The port cannon of a toy spaceship doubles as the hinge of its folding wing. You have the upper half. Datum is the hinge axis: x outboard, y aft, z up from the split, in mm.

The wing's barrel turns in it through 92 degrees. Its front journal is 4 mm across, from y −14.85 to −9.85, then 3.2 mm to y −17.2. Its rear pin is 3.2 mm and ends at y 8.2. A 3 × 1.5 O-ring sits on it at y −15.6 and should be squeezed by a fifth. The wing's root fills y −9.85 to 4.95 outboard of the axis.

The lower half has 2.15 mm holes at (0, 10.3), (−3.9, −11.7) and (0, −20.2), each 2.4 deep, then widening to 3.6. The hull's side is at x −6.8, but ahead of y −7 it slopes outboard, to x −5.5 at y −14. A press on the wing tip can lift the rear pin with 63 N. The halves are never reopened. 50,000 of this hand yearly.

Since the cannon is never reopened, the cheapest sound joint is heat staking. Four 2 mm posts pass through holes in the lower half and are melted into heads 3.3 mm across and 0.9 mm high. The posts are ABS, which melts cleanly and yields at about 40 MPa.

The fourth post stands beside the rear pin's end, at (3.4, 8.5). Without it the rear post is too weak. The pin lifts the rear cap at y 7.2, ahead of the rear post, and the thin plate can't hold the cap level, so it pries about its rear edge at y 12.7: 63 × 5.5 / 2.4 = 144 N, or 46 MPa on 3.1 mm². With the fourth post the cap pries about its plate's outboard corner at (4.8, 12.4), which presses back with 42 N. The rear post then carries about 46 N and the fourth 59 N, which is 15 and 19 MPa.

The lower half has only three holes, and the cannon can't close without a fourth. I ask its designer for one at (3.4, 8.5), like the others: 2.15 mm, 2.4 deep, then widening to 3.6. Its plate is thinner than that, so the hole needs a boss 3.4 mm across.

The cone, 9 mm across at its base, houses the ring, and the neck behind it most of the front journal. The rear cap, 6.4 mm across, takes the rear pin. The bearing bores are 0.2 mm wider than the pins. The ring's groove is 5.6 mm across, which leaves 1.2 mm for a 1.5 mm section. Toward the split it opens to 6.4 mm, so the closing halves can't nip the rubber.

A plate 1.2 mm thick joins cone and cap on the hull side and leaves the wing's root free to swing. It carries three small studs. The piece is injection moulded and parts in the plane of the split.

The part in build123d (millimetres):

```python
"""Port carrier top."""

import functools
import math
from build123d import *

WALL = 1.7
DRAFT = 1
PLAY = 0.1  # small clearances and overcuts
SLIP = 0.15  # clearance of faces that only locate, and of solvent-bonded pins
RUN = 0.2  # clearance of pins and pegs that move, on the diameter
SILL_Y, SILL_Z, SILL_RISE = -32, 23, 0.09


def sill(y):
    """Height of the sloping sill on which the canopy lies."""
    return SILL_Z + SILL_RISE * (y - SILL_Y)


FLANK = 18.2  # half width of the hull between the wings
NOSE = [(-100, 4.9, 12.9, 6.9, 11.8, 7.4, 6.4, 1.2), (-95, 5.3, 15.5, 8.6, 14, 9.6, 4.9, 1.5),
        (-89, 5.5, 17.3, 10.3, 15.4, 11.8, 3.4, 1.5), (-82, 5.7, sill(-82), 12.2, 16.4, 14, 2.1, 1.2)]
SHOULDER = [NOSE[-1], (-71, 9.9, sill(-71), 15.3, 17.6, 17.1, 0.7, 1), (-59, 13.6, sill(-59), 18.1, 18.3, 19.5, 0, 0.6)]
CANNON_X = 25
ROOT_X = FLANK + 0.05 - CANNON_X
BARREL_D, BARREL_GAP, BARREL_Y = 3.2, 0.11, (-17.2, 8.2)
JOURNAL_D = 4  # of the front pin, whose shoulder places the friction ring
ORING_Y = -15.6
GROOVE_D, GROOVE_W, GROOVE_MOUTH = 5.6, 2, 6.4  # it squeezes the ring by a fifth, but opens at the split and so can't nip it
CAP_R, CAP_Y, NECK_Y = 3.2, (6.5, 12.7), (-13.6, -10)
CONE_R, CONE_TIP_R, CONE_TIP_Y, NIPPLE_R = 4.5, 2, -28, 1.6
CONE_RIB = [(1.1, 4.5, -17.5), (0.8, 3.5, -21.3)]  # width, height and front end of the ribs on the cone
PLATE_T, TAB_X, TAB_Y = 1.2, 4.8, 5.3
PLATE_REAR, PLATE_KINK = 10.2, (-6.9, -13.4)
PLATE_ROOT = [(ROOT_X, PLATE_REAR), (ROOT_X, PLATE_KINK[0]), (SHOULDER[-1][5] + 0.2 - CANNON_X, PLATE_KINK[1])]
STUD_X, STUD_Y, STUD_PITCH, STUD_D, STUD_H = -5.4, 1.2, 3.4, 2, 3.1
# Heat-staked posts shut the carrier. The second keeps the rear pin from prying the cap off the first
STAKES, STAKE_D, STAKE_GRIP, STAKE_HEAD = [(0, 10.3), (3.4, 8.5), (-3.9, -11.7), (0, -20.2)], 2, 2.4, (3.3, 0.9)
BASE = (Align.CENTER, Align.CENTER, Align.MIN)


def both(half):
    """A whole outline from its +x half."""
    return [*half, *[(-x, y) for x, y in reversed(half)]]


def flipped(points):
    return [(-x, y) for x, y in reversed(points)]


def box(x0, x1, y0, y1):
    return [(x0, y0), (x1, y0), (x1, y1), (x0, y1)]


def across(y):
    """The plane across the craft at y, with x and z as its axes."""
    return Plane.XZ.offset(-y)


def grown(points, by):
    """A polygon with every side moved out by the same amount."""
    turn = math.copysign(1, sum(a[0] * b[1] - b[0] * a[1] for a, b in zip(points, points[1:] + points[:1])))
    moved = []
    for before, at, after in zip(points[-1:] + points[:-1], points, points[1:] + points[:1]):
        n, m = (Vector(b[1] - a[1], a[0] - b[0]).normalized() * turn for a, b in ((before, at), (at, after)))
        shift = (n + m) * (by / (1 + n.dot(m)))
        moved.append((at[0] + shift.X, at[1] + shift.Y))
    return moved


def polar(r, angle):
    return r * math.cos(math.radians(angle)), r * math.sin(math.radians(angle))


def outline(points, radius=0.0):
    with BuildSketch() as sketch:
        with BuildLine():
            Polyline(*points, close=True)
        make_face()
        if radius:
            fillet(sketch.vertices(), radius)
    return sketch.sketch


def pad(points, z0, z1, draft=0.0, radius=0.0):
    """An outline drawn from z0 to z1, narrowing by the draft."""
    with BuildPart() as solid:
        if draft:
            lean = abs(z1 - z0) * math.tan(math.radians(draft))
            loft([Pos(Z=z0) * outline(points, radius), Pos(Z=z1) * outline(grown(points, -lean), radius)], ruled=True)
        else:
            extrude(Pos(Z=z0) * outline(points, radius), z1 - z0, dir=(0, 0, 1))
    return solid.part


def post(x, y, d, z0, z1, draft=DRAFT / 2):
    """A round boss or core pin, d across at z1 and wider toward z0."""
    wide = d + 2 * abs(z1 - z0) * math.tan(math.radians(draft))
    with BuildPart() as solid:
        with BuildSketch(Plane.XZ):
            add(outline([(0, z0), (wide / 2, z0), (d / 2, z1), (0, z1)]))
        revolve(axis=Axis.Z)
    return solid.part.moved(Pos(x, y))


def bar(points, x0, x1):
    """A (y, z) profile drawn along x."""
    with BuildPart() as solid:
        extrude(Plane.YZ.offset(x0) * outline(points), x1 - x0, dir=(1, 0, 0))
    return solid.part


def turned(profile, x=0.0, z=0.0, side=0):
    """A (radius, y) sketch revolved about a line along y; side 1 or -1 keeps its upper or lower half."""
    with BuildPart() as solid:
        revolve(profile, Axis.Y if side < 1 else Axis((0, 0, 0), (0, -1, 0)), 180 if side else 360)
    return solid.part.moved(Pos(x, 0, z))


def rod(r, y0, y1, x=0.0, side=0):
    return turned(outline(box(0, r, y0, y1)), x, side=side)


def stake_post(x, y, d, head, root, seat, staked):
    """A post from root to seat, with the head that is melted on to it, or before that with the length which the head takes."""
    way = math.copysign(1, seat - root)
    wide, high = head if staked else (d, head[1] * (head[0] / d) ** 2)
    return post(x, y, d, root, seat, 0) + post(x, y, wide, seat, seat + way * high, 0)


def cannon_half(side):
    """Half of the cone, its neck and the rear cap, with the plate that joins them."""
    with BuildPart() as half:
        with BuildSketch(mode=Mode.PRIVATE) as cone:
            add(outline([(0, NECK_Y[1]), (CAP_R, NECK_Y[1] - 0.06), (CAP_R, NECK_Y[0] + 0.2), (CONE_R, NECK_Y[0] - 0.1), (CONE_TIP_R, CONE_TIP_Y), (0, CONE_TIP_Y - 0.1)]))
            with Locations((0, CONE_TIP_Y - 0.3)):
                Circle(NIPPLE_R)
            split(bisect_by=Plane.YZ, keep=Keep.TOP)
        add(turned(cone.sketch, side=side))
        add(turned(outline([(0, CAP_Y[0]), (CAP_R - 0.3, CAP_Y[0] + 0.06), (CAP_R, CAP_Y[0] + 0.4), (CAP_R, CAP_Y[1] - 0.5), (CAP_R - 0.4, CAP_Y[1] - 0.06), (0, CAP_Y[1])]), side=side))
        for w, high, front in CONE_RIB:
            ridge = [(1, NECK_Y[0] - 0.2), (CONE_R - 0.1, NECK_Y[0] - 0.2), (high, front + 0.4), (high - 0.5, front), (1, front)]
            add(bar([(y, r * side) for r, y in ridge], -w / 2, w / 2))
            add([pad(points, 0, side * w / 2) for points in (ridge, flipped(ridge))])
        edge = -BARREL_D / 2 - BARREL_GAP
        plate = [*PLATE_ROOT, (TAB_X, PLATE_KINK[1]), (TAB_X, NECK_Y[1] - 0.1), (edge, NECK_Y[1] - 0.1), (edge, CAP_Y[0] + 0.1), (-edge, CAP_Y[0] + 0.1),
                 (-edge, TAB_Y), (TAB_X, TAB_Y), (TAB_X, CAP_Y[1] - 0.3), (0, CAP_Y[1] - 0.3), (0, PLATE_REAR)]
        add(pad(plate, 0, PLATE_T if side > 0 else -WALL, 2))
    return half.part


def cannon_room():
    """The two journals and the groove for the friction ring."""
    rear, front, shoulder = (BARREL_D + RUN) / 2, (JOURNAL_D + RUN) / 2, ORING_Y + GROOVE_W / 2
    with BuildPart() as groove:
        with BuildSketch(across(shoulder)):
            Circle(GROOVE_D / 2)
            x, z = polar(GROOVE_D / 2, math.degrees(math.acos(GROOVE_D / GROOVE_MOUTH)))
            add(outline(both([(x, -z), (GROOVE_MOUTH / 2, 0), (x, z)])))
        extrude(amount=GROOVE_W)
    return [rod(front, ORING_Y, NECK_Y[1] + 2 * SLIP), groove.part, rod(rear + PLAY, BARREL_Y[0] - 0.5, ORING_Y), rod(rear, TAB_Y - PLAY, BARREL_Y[1] + SLIP)]


@functools.cache
def make_port_carrier_top(staked=True):
    with BuildPart() as top:
        add(cannon_half(1))
        add(cannon_room(), mode=Mode.SUBTRACT)
        with Locations((STUD_X, STUD_Y, 0)), GridLocations(0, STUD_PITCH, 1, 3):
            Cylinder(STUD_D / 2, STUD_H, align=BASE)
        fillet([e for e in top.edges().filter_by(GeomType.CIRCLE) if abs(e.center().Z - STUD_H) < 1e-3 and e.center().X < -CAP_R], STUD_D * 0.4)
        add([stake_post(x, y, STAKE_D, STAKE_HEAD, 0, -STAKE_GRIP, staked) for x, y in STAKES])
    return top.part


result = make_port_carrier_top()
```
